Each track wheel on the pool robot slides onto a fixed stub, and something has to keep it there. That's your part, 120,000 a year.

Measure z outboard from the robot's middle, on the wheel's axis. The stub ends at z 177.4 and takes a central 4.2 mm screw with an 8 mm head. It also has an open hollow of 12.8 mm radius, centred 16.3 mm off the axis. The wheel runs on a fixed bush round the stub, which must stay on too. The bush reaches to radius 16, ends flush with the stub, and has two lugs in the hollow, beyond radius 12.4. The wheel's hub ends at z 177, between radii 16.1 and 18.7. Its spokes end at 173.5, and its rim has a 40.1 mm inner radius. Nothing may stand beyond the track's face at z 184.

The wheel turns both ways for years and must never loosen the screw. Allow 56 N sideways, the whole robot on one wheel. It sits in sunlight, pool chemicals and sand.

The hub must turn freely but not come off. A flat centre, 2 mm thick, sits on the stub's end and reaches to radius 19.3, past the hub's edge. That leaves 0.4 mm between disc and hub.

A rubbing wheel would slowly turn a plain disc and its screw with it. Two lugs, 2.9 mm thick, reach 3 mm into the stub's off-centre hollow and stop against its edges. Each has 0.7 mm of room there, so the disc can rock about 5° either way from the middle, but it can't follow the wheel round. That's still too much: once the screw's grip slackens with age, each change of direction can drag it back a few degrees. The lugs must move from 37° to 42° either side of the hollow's middle, where they just touch its edges. The hole's 0.3 mm of room round the screw lets them settle there.

Outside the hub the disc dishes out to z 183.6, just inside the track's face, and ends in a short skirt at 38.6 mm radius. This covers the spokes and leaves 1.5 mm to the rim. Eight slanted slots let water and sand out again. The dish also sinks the screw head out of harm's way.

It is moulded in ASA, which stands sunlight better than ABS. The walls are about 2 mm throughout, and the form draws straight from a two-part mould.

The model, in FreeCAD:

```python
"""Wheel disc."""

import math
import FreeCAD as App
import Part
from FreeCAD import Vector

WALL = 2.5
RIB_DRAFT = 0.6  # degrees, on ribs, bosses and bores
ROOT_R = 1
CLEAR = {2.9: 3.3, 3.5: 4, 4.2: 4.8}
TRACK_OUT = 184
HUB_R = 18.7
SPOKES = 8
STUB_END = 177.4
DISC_R = 38.6
Z = Vector(0, 0, 1)


def toward(a, angle, distance):
    return (a[0] + distance * math.cos(math.radians(angle)), a[1] + distance * math.sin(math.radians(angle)))


def slope(degrees):
    return math.tan(math.radians(degrees))


def pegs(spots, root, tip, d, draft=RIB_DRAFT):
    """Round bosses along z, d across at the tip and wider toward the root."""
    height = abs(tip - root)
    direction = Z if tip > root else -Z
    return [Part.makeCone(d / 2 + height * slope(draft), d / 2, height, Vector(x, y, root), direction) for x, y in spots]


def outline(points):
    """A closed outline in the XZ plane; a third number rounds that corner."""
    places = [Vector(point[0], 0, point[1]) for point in points]
    corners = []
    for i, point in enumerate(points):
        corner = places[i]
        if len(point) == 2:
            corners.append([corner])
            continue
        radius = point[2]
        before = (places[i - 1] - corner).normalize()
        after = (places[(i + 1) % len(places)] - corner).normalize()
        half = before.getAngle(after) / 2
        reach = radius / math.tan(half)
        middle = corner + (before + after).normalize() * (radius / math.sin(half) - radius)
        corners.append([corner + before * reach, middle, corner + after * reach])
    edges = []
    for corner, following in zip(corners, corners[1:] + corners[:1]):
        if len(corner) == 3:
            edges.append(Part.Arc(*corner).toShape())
        edges.append(Part.LineSegment(corner[-1], following[0]).toShape())
    return Part.Face(Part.Wire(edges))


def turned(points):
    """A section of (radius, z), revolved about z."""
    return outline(points).revolve(Vector(0, 0, 0), Z, 360)


def slot(length, width, z, height):
    """An upright slot along x, length overall, centred on the z axis."""
    r = width / 2
    c = length / 2 - r
    edges = [
        Part.LineSegment(Vector(-c, -r, z), Vector(c, -r, z)).toShape(),
        Part.Arc(Vector(c, -r, z), Vector(c + r, 0, z), Vector(c, r, z)).toShape(),
        Part.LineSegment(Vector(c, r, z), Vector(-c, r, z)).toShape(),
        Part.Arc(Vector(-c, r, z), Vector(-c - r, 0, z), Vector(-c, -r, z)).toShape(),
    ]
    return Part.Face(Part.Wire(edges)).extrude(Vector(0, 0, height))


seat, face = STUB_END + 2, TRACK_OUT - 0.4
disc = turned([
    (CLEAR[4.2] / 2, STUB_END),
    (HUB_R + 0.6, STUB_END),
    (HUB_R + 4.6, face - 2, ROOT_R),
    (DISC_R - 2.6, face - 2, ROOT_R),
    (DISC_R - 2, STUB_END + 1),
    (DISC_R, STUB_END + 1),
    (DISC_R - 0.2, face - 1.2),
    (DISC_R - 1.4, face),
    (HUB_R + 3.8, face),
    (HUB_R - 0.3, seat, WALL),
    (CLEAR[4.2] / 2, seat),
])
window = slot(11, 5, seat, 6).rotated(Vector(0, 0, 0), Z, 35).translated(Vector(30.5, 0, 0))
disc = disc.cut([window.rotated(Vector(0, 0, 0), Z, i * 360 / SPOKES) for i in range(SPOKES)])
lugs = pegs([toward((0, 0), angle, 9) for angle in (37, -37)], STUB_END + 0.5, STUB_END - 3, 2.9)  # lugs in the stub's hollow, so that the disc can't follow the wheel round
disc = disc.multiFuse(lugs).removeSplitter()

result = disc
Part.show(result)
```
